Compressed air enters an ionizing bar through a moulded ABS end cap. The cap needs a durable threaded port, which is this part. Depths count inward from the cap's outer face.

- Take a throttle valve with an R1/8 taper thread that screws in 6 mm, or a user's own G1/8 fitting.
- Stay put when fittings are tightened and changed.
- Hold 0.6 MPa. Air acts on a 12.7 mm circle and pushes the part outward with 127 mm² × 0.6 = 76 N.
- Seal to the cap with an O-ring of 11 × 1 mm. Its gland in the cap has a 12.7 mm bore and lies 4.2 to 5.6 mm deep.
- From 5.6 to 8 mm lies a squeezed gasket with an 11.2 mm hole; at 8 mm the housing begins, which the part must not touch.
- The air is clean and dry and may land on bare wafers: no grease, no corrosion. 0 to 50 °C.
- Quantity: 5,000 a year.

A taper thread wedges its socket open, and ABS would creep under that, so the thread is cut in brass. The insert is turned from C360 bar, nickel-plated against corrosion, and moulded into the cap.

Its collar is 12.7 mm across and 4.2 mm long, ending where the O-ring's gland begins. Knurling on it takes the tightening torque. A groove 1.1 mm wide and 0.5 mm deep fills with plastic and takes the air's push: 76 N on a ring of π/4 × (12.7² − 11.7²) = 19 mm² is 4 MPa.

Plastic moulded on a knurl isn't a dependable air seal, so the nose is turned smooth to 11.2 mm. That leaves 0.75 mm for the 1 mm O-ring cord, a 25% squeeze.

The nose runs on through the gasket's hole and stops 0.2 mm short of the housing. This makes the G1/8 thread 7.8 mm long. Ending at the gasket's seat would leave 5.6 mm, less than the valve screws in.

The part in FreeCAD (millimetres):

```python
"""Port insert."""

import FreeCAD as App
import Part
from FreeCAD import Vector

PLAY = 0.2
GASKET_SEAT = 2.4
PORT_D = 9.73
INSERT_D, INSERT_NOSE, INSERT_WAIST, INSERT_GROOVE = 12.7, 11.2, 11.7, 1.1
RING_ROOM = 1.4  # length of a gland for an O-ring of 1 mm cord
CAP_L = 8
INSERT_L, KNURL_L = CAP_L - PLAY, CAP_L - GASKET_SEAT - RING_ROOM
ORIGIN = Vector(0, 0, 0)
DOWN = Vector(0, 0, -1)


def insert_body(nose=INSERT_NOSE):
    """The outside of the port insert, its outer face at the origin: a grooved collar, its knurl drawn plain, and a smooth nose."""
    body = Part.makeCylinder(INSERT_D / 2, KNURL_L, ORIGIN, DOWN)
    body = body.fuse(Part.makeCylinder(nose / 2, INSERT_L, ORIGIN, DOWN)).removeSplitter()
    groove_top = Vector(0, 0, -(KNURL_L - INSERT_GROOVE) / 2)
    groove = Part.makeCylinder(INSERT_D, INSERT_GROOVE, groove_top, DOWN)
    groove = groove.cut(Part.makeCylinder(INSERT_WAIST / 2, INSERT_GROOVE, groove_top, DOWN))
    return body.cut(groove)


port_insert = insert_body()
nose_edge = min(port_insert.Edges, key=lambda e: e.CenterOfMass.z)
port_insert = port_insert.makeChamfer(0.3, [nose_edge])
port_insert = port_insert.cut(Part.makeCylinder(PORT_D / 2, INSERT_L, ORIGIN, DOWN))

result = port_insert
Part.show(result)
```
